- Job: close the back of a toy's spring motor, carry the rear ends of its shafts, and be the brake surface for its governor.
- Datum: the winding arbor; x, y across, z forward. The case's rim is at z -7.0, the torso's inner wall at -10.3.
- Arbor: 2.0 mm, passes through. Output shaft: 1.5 mm at (0, 12.15), ends at -8.0.
- Two fixed gear pins: 1.0 mm at (±2.925, 6.743), end at -9.3. Their centres set the gear meshes.
- Governor on the pin at -x: soft wings of 4.05 mm radius at rest, z -8.5 to -7.2; hub to -8.6. They should touch after spreading 0.15 mm, at about 3,100 rpm and 0.02 W.
- On the other pin a gear's back face at -6.7 needs a stop.
- Case pegs: 1.3 mm at (±6.4, 12.6) and (±4.2, -7.0). They go on into the torso, whose bosses end at -8.7.
- 300,000 a year, indoors. The bearings are greased, the brake drum stays dry.

Bearings, pin seats and brake drum all have to agree in position, so they belong in one moulding and on one side of its mould. Acetal suits the steel shafts, and 0.02 W won't warm it.

The plate is 0.8 mm thick. Where more depth is needed it grows backward: a drum 8.4 mm across inside with a 0.9 mm wall, and small bosses over the gear pins. A collar 0.25 mm high on the other pin stops the gear with 0.05 mm of play.

Arbor and output shaft run with 0.06 mm of room. The gear pins get only 0.02, since they set the meshes and centre the rotor in its drum.

The four case pegs can't be as tight, because case and cover shrink differently. Their sockets are 0.25 mm over the pegs, and three ribs in each are crushed to take up the room. The lugs round them reach back to z -8.7 and seat the motor on the torso's bosses.

The lug at (-6.4, 12.6) stands 6.81 mm from the drum's axis, and their outer radii of 1.65 and 5.1 mm alone would leave a slot only 0.06 mm wide and 0.9 mm deep between them. The blade of steel that forms it would soon break. So a web 2 mm wide fills the slot on the line between the two centres, from the plate back to z -8.7; the steel on either side of it is about 0.5 mm thick at its edge.

CAD program (FreeCAD, mm):

```python
"""Motor cover."""

import math
import FreeCAD as App
import Part
from FreeCAD import Vector

CRUSH = 0.2
LEAST_DRAFT = 0.5
RELIEF = 0.25
LEAD = 0.3  # lead-in of pegs and holes
PEG_D = 1.3
MODULE = 0.3
MAIN_TEETH, FIRST_TEETH, OUTPUT_TEETH, WHEEL_TEETH, PINION_TEETH = 40, 9, 32, 31, 8
GEAR_PIN_X = MODULE * (WHEEL_TEETH + PINION_TEETH) / 4
GEAR_PIN_Y = math.sqrt((MODULE * (MAIN_TEETH + FIRST_TEETH) / 2) ** 2 - GEAR_PIN_X ** 2)
OUTPUT_Y = GEAR_PIN_Y + math.sqrt((MODULE * (OUTPUT_TEETH + FIRST_TEETH) / 2) ** 2 - GEAR_PIN_X ** 2)
ARBOR_D = 2.0
SHAFT_D = 1.5
GEAR_PIN_D = 1.0
RUN, END_PLAY = 0.06, 0.05  # across a gear's bearing, and at each end of its hub
CASE_WALL = 0.8
CASE_SIDE = 0.95
CASE_RIM = -7.0
GEAR_ROOM = 6.5
WHEEL_ROOM = 5.15
OUTPUT_ROOM = 5.3
DRUM_R = 4.2
DRUM_BACK = -8.65
DRUM_WALL = 0.9
CASE_PEGS = [(-6.4, 12.6), (6.4, 12.6), (-4.2, -7.0), (4.2, -7.0)]
LUG_D = 3.3
FIRST_WHEEL = -4.2
STAGE = 1.25


def polar(r, angle, about=(0, 0)):
    return about[0] + r * math.cos(math.radians(angle)), about[1] + r * math.sin(math.radians(angle))


def at(shape, place):
    """A copy of the shape, moved to a place in the xy plane."""
    return shape.translated(Vector(place[0], place[1], 0))


def turned(*points):
    """A solid of revolution about z, through (r, z)."""
    profile = [Vector(r, 0, z) for r, z in points]
    face = Part.Face(Part.makePolygon(profile + profile[:1]))
    solid = face.revolve(Vector(0, 0, 0), Vector(0, 0, 1), 360)
    if solid.Volume < 0:
        solid.reverse()
    return solid


def peg(d, root, tip, lead=LEAD, draft=0.0):
    """A post that narrows toward its chamfered tip."""
    r = d / 2 - abs(tip - root) * math.tan(math.radians(draft))
    return turned((0, root), (d / 2, root), *([(r, tip - math.copysign(lead, tip - root))] if lead else []), (r - lead * 0.7, tip), (0, tip))


def hole(d, mouth, floor, lead=LEAD, draft=0.0):
    """A hole with a lead-in at its mouth."""
    r = d / 2 - abs(floor - mouth) * math.tan(math.radians(draft))
    return turned((0, mouth), (d / 2 + lead * 0.6, mouth), (d / 2, mouth + math.copysign(lead, floor - mouth)), (r, floor), (0, floor))


def socket(d, mouth, floor):
    """A wide hole for a drafted peg. Only its three ribs touch the peg, which crushes them, unevenly if it stands off centre."""
    tip = mouth + math.copysign(0.1, floor - mouth)
    rib = peg(0.6 + 2 * abs(floor - tip) * math.tan(math.radians(LEAST_DRAFT)), floor, tip, LEAD, LEAST_DRAFT)
    room = hole(d + RELIEF, mouth, floor, draft=LEAST_DRAFT)
    for angle in (60, 180, 300):
        room = room.cut(at(rib, polar((d - CRUSH) / 2 + 0.3, angle)))
    return room


def prism(face, z0, z1):
    """A face of the xy plane raised from z0 to z1."""
    return face.translated(Vector(0, 0, z0)).extrude(Vector(0, 0, z1 - z0))


def belt_round(circles):
    """The outline of a belt laid anticlockwise round circles (centre, radius); a negative radius presses it in from outside."""
    normals = [math.degrees(math.atan2(b[1] - a[1], b[0] - a[0]) - math.acos((ra - rb) / math.dist(a, b)))
               for (a, ra), (b, rb) in zip(circles, circles[1:] + circles[:1])]
    edges = []
    for k, (centre, r) in enumerate(circles):
        start, sweep = normals[k - 1], (normals[k] - normals[k - 1]) % math.copysign(360, r)
        onward, onward_r = circles[(k + 1) % len(circles)]
        first, middle, last = (Vector(*polar(r, start + sweep * t, centre), 0) for t in (0, 0.5, 1))
        edges += [Part.Arc(first, middle, last).toShape(),
                  Part.LineSegment(last, Vector(*polar(onward_r, normals[k], onward), 0)).toShape()]
    return Part.Face(Part.Wire(edges))


COVER_BACK = CASE_RIM - CASE_WALL
MOTOR_SEAT = COVER_BACK - 0.9
FIRST_PIN, SECOND_PIN, OUTPUT = (GEAR_PIN_X, GEAR_PIN_Y), (-GEAR_PIN_X, GEAR_PIN_Y), (0.0, OUTPUT_Y)
GEAR_PIN_BACK = DRUM_BACK - 0.65
THIRD_WHEEL = FIRST_WHEEL - 2 * STAGE


def case_outline(grow=0.0):
    return belt_round([((0, 0), GEAR_ROOM + grow), (FIRST_PIN, WHEEL_ROOM + grow), (OUTPUT, OUTPUT_ROOM + grow), (SECOND_PIN, WHEEL_ROOM + grow)])


COVER_EDGE = CASE_SIDE - 0.3


def make_motor_cover():
    cover = prism(case_outline(COVER_EDGE), COVER_BACK, CASE_RIM)
    lug = peg(LUG_D, CASE_RIM, MOTOR_SEAT, 0)
    cover = cover.multiFuse([at(lug, p) for p in CASE_PEGS]).removeSplitter()
    boss = peg(2.8, COVER_BACK, GEAR_PIN_BACK - END_PLAY - CASE_WALL, 0.2)
    cover = cover.multiFuse([at(boss, p) for p in (FIRST_PIN, SECOND_PIN)]).removeSplitter()
    # A web joins the nearest lug to the drum, where the slot between them would be too narrow for the mould's steel
    web = prism(belt_round([(CASE_PEGS[0], 1.0), (SECOND_PIN, 1.0)]), MOTOR_SEAT, COVER_BACK)
    cover = cover.fuse(web).removeSplitter()
    # The drum that the governor's wings rub
    drum = peg(2 * (DRUM_R + DRUM_WALL), COVER_BACK, DRUM_BACK - CASE_WALL, 0.5)
    cover = cover.fuse(at(drum, SECOND_PIN)).removeSplitter()
    cover = cover.cut(at(hole(2 * DRUM_R, CASE_RIM, DRUM_BACK, 0.15), SECOND_PIN))
    cover = cover.cut(at(hole(GEAR_PIN_D + 0.02, DRUM_BACK, GEAR_PIN_BACK - END_PLAY, 0.2), SECOND_PIN))
    # A collar keeps the third gear off the rotor
    collar = peg(2.8, CASE_RIM, THIRD_WHEEL - END_PLAY, 0)
    cover = cover.fuse(at(collar, FIRST_PIN)).removeSplitter()
    cover = cover.cut(at(hole(GEAR_PIN_D + 0.02, THIRD_WHEEL - END_PLAY, GEAR_PIN_BACK - END_PLAY), FIRST_PIN))
    cover = cover.cut(hole(ARBOR_D + RUN, CASE_RIM, COVER_BACK, 0.2))
    cover = cover.cut(at(hole(SHAFT_D + RUN, CASE_RIM, COVER_BACK, 0.2), OUTPUT))
    peg_socket = socket(PEG_D, CASE_RIM, MOTOR_SEAT)
    for p in CASE_PEGS:
        cover = cover.cut(at(peg_socket, p))
    return cover.removeSplitter()


result = make_motor_cover()
Part.show(result)
```
